A small gripper's fingers are hard polycarbonate and need soft, grippy covers. Two to an arm gives 2,000 a year.

Each finger ends in a flat tang, 6.4 mm wide and 3.2 mm thick, reaching 30.5 mm from the finger's pivot. Two pairs of small barbs make it 7.2 mm wide at 11 and 20 mm from the pivot. A round boss takes up the first 4.2 mm. Students push the cover on by hand, and it must stay on.

The fingers move parallel to each other. Fully closed, their centre lines are still 4 mm from the gripper's middle, and the covers have to meet a little before that. Fully open they are 32 mm from it, and a 45 mm object must fit between the covers.

At stall each finger squeezes with 5 N when nearly closed and 8 N on a 45 mm object; together they lift 85 g. Polycarbonate cracks under some plasticisers and oils, so mind what touches it.

EPDM grips well and leaves polycarbonate unharmed, which soft PVC with its plasticisers may not. The shape is a blind sleeve, pressed in a mould over a flat core that pulls out of the open end.

The diameter follows from closing. The covers must be more than 4 mm in radius to meet at all; 4.8 mm makes them touch just before the end of travel. Open, they leave 2 × (32 − 4.8) = 54 mm. A round outside presents the same surface to an object from any side.

The pocket is 5.9 × 2.7 mm, 0.5 mm under the tang each way, so the rubber is stretched over it and over the barbs. About 1.6 mm of wall remains at the pocket's corners, and 1.4 mm at its blind end, where the tip has begun to round.

The sleeve starts 4.5 mm from the pivot, just clear of the boss, and is 30 mm long. The pocket is 26.5 mm deep, half a millimetre more than the tang needs, which leaves 3.5 mm of solid rubber at the rounded tip.

CAD program (build123d, mm):

```python
"""Finger sleeve. z = 0 at the open end, 4.5 mm from the finger's pivot; the tip points to +z.
SLEEVE_X is counted from the pivot, with the tang toward minus."""

from build123d import *

SHEET = 3.2  # 1/8 inch polycarbonate
LINK_W = 6.4
TANG_L = 30.5
SLEEVE_D, SLEEVE_L, SLEEVE_X, SLEEVE_GRIP = 9.6, 30, -4.5, 0.5
SLEEVE_DEPTH = TANG_L + SLEEVE_X + 0.5
UP = (Align.CENTER, Align.CENTER, Align.MIN)


def corners(sketch, *points):
    return [sketch.vertices().sort_by_distance((*p, 0))[0] for p in points]


with BuildPart() as sleeve:
    with BuildSketch(Plane.XZ) as half:
        Rectangle(SLEEVE_D / 2, SLEEVE_L, align=Align.MIN)
        fillet(corners(half, (SLEEVE_D / 2, SLEEVE_L)), SLEEVE_D / 2 - 0.3)
    revolve(axis=Axis.Z)
    Box(SHEET - SLEEVE_GRIP, LINK_W - SLEEVE_GRIP, SLEEVE_DEPTH, align=UP, mode=Mode.SUBTRACT)  # tight on the tang

result = sleeve.part
```
